Two of these meet face to face inside a 12 kV vacuum interrupter, where they carry 1,250 A at 50 Hz, close onto 63 kA peak under 2,500 N and part by 8 mm to break 25 kA, for 10,000 operations and 3 mm of wear shared by the pair. Behind each stands a copper coil that makes an axial field to spread the arc: its end face, the datum, is a ring 46 mm outside and 27 mm in the bore, cut by six evenly spaced slots, and 1 mm below that face ends a steel support tube, 22 mm outside and 16 mm inside, which takes the force and is closed at its far end. The open gap must hold 95 kV impulse, no gas may stay trapped, and the 40,000 pieces a year must survive vacuum furnace runs at 900 and 820 °C.

Copper-chromium suits a face that must both conduct and survive arcs: the copper carries the current, and the chromium resists welding and wear. At 40,000 a year a press tool pays, so the disc is pressed from powder with its slots, sintered, then finish-turned.

The disc is 46 mm across, like the coil, and 4 mm thick. Even if one disc took all 3 mm of wear, 1 mm would still cover the coil. A 26.9 mm step on the back centres it in the coil's bore. The step is 1 mm high, so the disc seats on coil and support together, and the support takes the 2,500 N over 179 mm², or 14 MPa.

Six radial slots, 2 mm wide and 12 mm long, break the eddy currents that would weaken the field. They end at 11 mm radius, the support's outer edge, so its end stays fully covered. A 6 mm centre hole vents the support.

The mean field at 95 kV is 12 kV/mm (95 / 8), and edges see more. The rim therefore has a 2 mm radius, and the slots and hole 0.5 mm at the contact face.

CAD program (build123d, mm):

```python
"""Contact disc."""

from math import asin, degrees, radians, tan
from build123d import *

BRAZE_PLAY = 0.1  # off the diameter of each brazed spigot
EDGE = 0.5
CONTACT_D, SLOTS = 46, 6
COIL_H = 17
COIL_BORE = 27
SAW_SLOPE = 27
SAW_Z = 13.5
DISC_T, DISC_STEP, DISC_R, DISC_HOLE = 4, 1, 2, 6
DISC_SLOT_W, DISC_SLOT_L = 2, 12
ON_BASE = (Align.CENTER, Align.CENTER, Align.MIN)


def rim(part, end):
    """The outer edge of the lowest (0) or highest (-1) face."""
    return part.faces().sort_by(Axis.Z)[end].outer_wire().edges()


def disc_openings():
    """Slots against eddy currents, over the ends of the coil's slots, and a hole that vents the support."""
    slot_end = (COIL_H - SAW_Z) / tan(radians(SAW_SLOPE))
    with BuildSketch() as s:
        Circle(DISC_HOLE / 2)
        with PolarLocations(CONTACT_D / 2, SLOTS, -degrees(asin(4 * slot_end / (CONTACT_D + COIL_BORE)))):
            SlotOverall(2 * DISC_SLOT_L, DISC_SLOT_W)
    return s.sketch


with BuildPart() as p:  # the contact face is at z = 0
    Cylinder(CONTACT_D / 2, DISC_T, align=ON_BASE)
    fillet(rim(p, 0), DISC_R)
    Cylinder((COIL_BORE - BRAZE_PLAY) / 2, DISC_T + DISC_STEP, align=ON_BASE)
    extrude(disc_openings(), DISC_T + DISC_STEP, mode=Mode.SUBTRACT)
    walls = [face for face in p.faces() if face.bounding_box().min.Z < EDGE and face.bounding_box().max.Z > DISC_T]
    fillet([edge for face in walls for edge in face.edges() if edge.center().Z < EDGE], EDGE)  # no sharp edge faces the gap

result = p.part
```
